- A tube slides in a clamp body to set the length of a leg frame, or the height of a cuff on it. This part stops it from turning, and ends its travel.
- Distances are from the tube's axis.
- Tube: aluminium 7075, 21.95 mm outside. Its keyway is 6.05 mm wide with its floor at 8.5 mm and 2.1 mm corner radii. It is 152.1 mm long where the travel is 130 mm, and 47.1 mm long where it is 25.
- Body: slot 6.02 mm wide and 22.04 mm long, with 2.1 mm corner radii; a flat seat at 14.5 mm in a pocket at least 18.4 by 22.4 mm; nothing may stand above 17 mm but screw heads. M3 threads lie 6 mm either side of the slot's middle.
- It goes in from outside, once the tube is in place.
- Twist: 111 Nm at worst, from a cuff on the patient's shank.
- Dry, adjusted daily.
- 480 a year.

Keyway length less travel leaves 22.1 mm, so the key is 22 mm long and ends the travel with 0.1 mm to spare.

A 6 mm tongue reaches to 8.6 mm from the axis, just off the keyway's floor. At its sides the round tube leaves it a depth of only 1.95 mm. There 111 Nm is 11.6 kN, which shears the tongue at 91 MPa and presses on its flank with about 340 MPa. That is below the yield of 7075 but close to that of C45, so at peak the clamp's friction has to take a share. A longer key would cost travel.

The tongue stands under a flange 18 mm wide and 2.5 mm thick, which fills the pocket's height and takes two M3 screws beside the tongue. The key thus drops in from outside and lifts out to free the tube.

It is milled in one piece with the tongue up, then held by the tongue and faced. The 2.2 mm corner radii clear those of the keyway.

The model, in CadQuery:

```python
"""Guide key. It takes the twist between a rod and its sleeve or cuff block, and ends their travel"""

import cadquery as cq

ROD_D = 22
KEY_W, KEY_L, KEY_FLANGE, KEY_SEAT, KEY_TOP, KEYWAY_DEPTH, KEY_SCREWS = 6, 22, 18, 14.5, 17, 2.5, ((6, 0), (-6, 0))  # guide keys, from the rod's axis
CLEAR = {3: 3.4, 4: 4.5, 5: 5.5, 6: 6.6}


def bar(width, low, high):
    return (
        cq.Workplane("XY")
        .workplane(offset=low)
        .rect(width, KEY_L)
        .extrude(high - low)
        .edges("|Z")
        .fillet(2.2)
    )


key = bar(KEY_W, ROD_D / 2 - KEYWAY_DEPTH + 0.1, KEY_SEAT)
flange = (
    bar(KEY_FLANGE, KEY_SEAT, KEY_TOP)
    .faces(">Z")
    .workplane(origin=(0, 0, KEY_TOP))
    .pushPoints(KEY_SCREWS)
    .hole(CLEAR[3])
)

result = key.union(flange)
```
